- Holds the outer ring of a servo motor's rear bearing in its housing, so that the shaft can't move forward.
- Bearing: 26 mm outside. Its outer ring's face runs from 21.1 mm to the outside, and its inner ring, 15.1 mm across, turns.
- The ring stands 0.25 mm out of the housing's boss, or about 0.13 mm if the bearing is narrow.
- Housing: three M2 threads at 16.2 mm radius, at 30, 150 and 270°.
- Room: the potted stator begins 3.1 mm in front of the bearing's face. At 217.5° a connector stands from 16.9 mm radius outward, 12.6 mm wide.
- Load: up to 74 N forward.
- The part should centre itself without a register. 200,000 a year.

Only 3.1 mm lies between bearing and stator, so the part is a flat plate with flush screws. It is stamped from 2 mm S355, then drilled, countersunk and zinc plated.

The 22.6 mm bore bears on the outer ring alone and passes well clear of the turning inner ring. The plate's body is 30 mm across. Three lobes of 8 mm carry the screws and leave the connector's place free.

The 90° countersinks are 4.5 mm across and about 1 mm deep, so half the thickness remains under the heads. Their cones also centre the plate on the three threads. With the heads flush, 1.1 mm stays free in front of the stator.

The plate touches the bearing and not the boss, so even a narrow bearing is clamped. Each screw takes at most 74 / 3 = 25 N of thrust besides its tightening load.

CAD program (OpenSCAD, mm):

```openscad
// Bearing retainer. z = 0 is the countersunk face, toward the stator; the face at z = 2 lies on the bearing.

$fn = 96;
eps = 0.01;

CLEARANCE = 2.4;
RETAINER_T = 2;
RETAINER_D = 30;
RETAINER_BORE = 22.6;
RETAINER_LOBE_D = 8;
RETAINER_R = 16.2;
RETAINER_ANGLES = [30, 150, 270];
RETAINER_HEAD_D = 4.5;
RETAINER_FILLET = 3;

module at_screws() {
    for (a = RETAINER_ANGLES)
        rotate(a) translate([RETAINER_R, 0]) children();
}

module flat() {
    difference() {
        offset(r = -RETAINER_FILLET) offset(delta = RETAINER_FILLET) {
            circle(d = RETAINER_D);
            at_screws() circle(d = RETAINER_LOBE_D);
        }
        circle(d = RETAINER_BORE);
    }
}

// 90 degree countersink, open at z = 0
module countersunk_hole() {
    sink = (RETAINER_HEAD_D - CLEARANCE) / 2;
    rotate_extrude()
        polygon([
            [0, -eps],
            [RETAINER_HEAD_D / 2 + eps, -eps],
            [CLEARANCE / 2, sink],
            [CLEARANCE / 2, RETAINER_T + eps],
            [0, RETAINER_T + eps]
        ]);
}

module retainer() {
    difference() {
        linear_extrude(RETAINER_T) flat();
        at_screws() countersunk_hole();
    }
}

retainer();
```
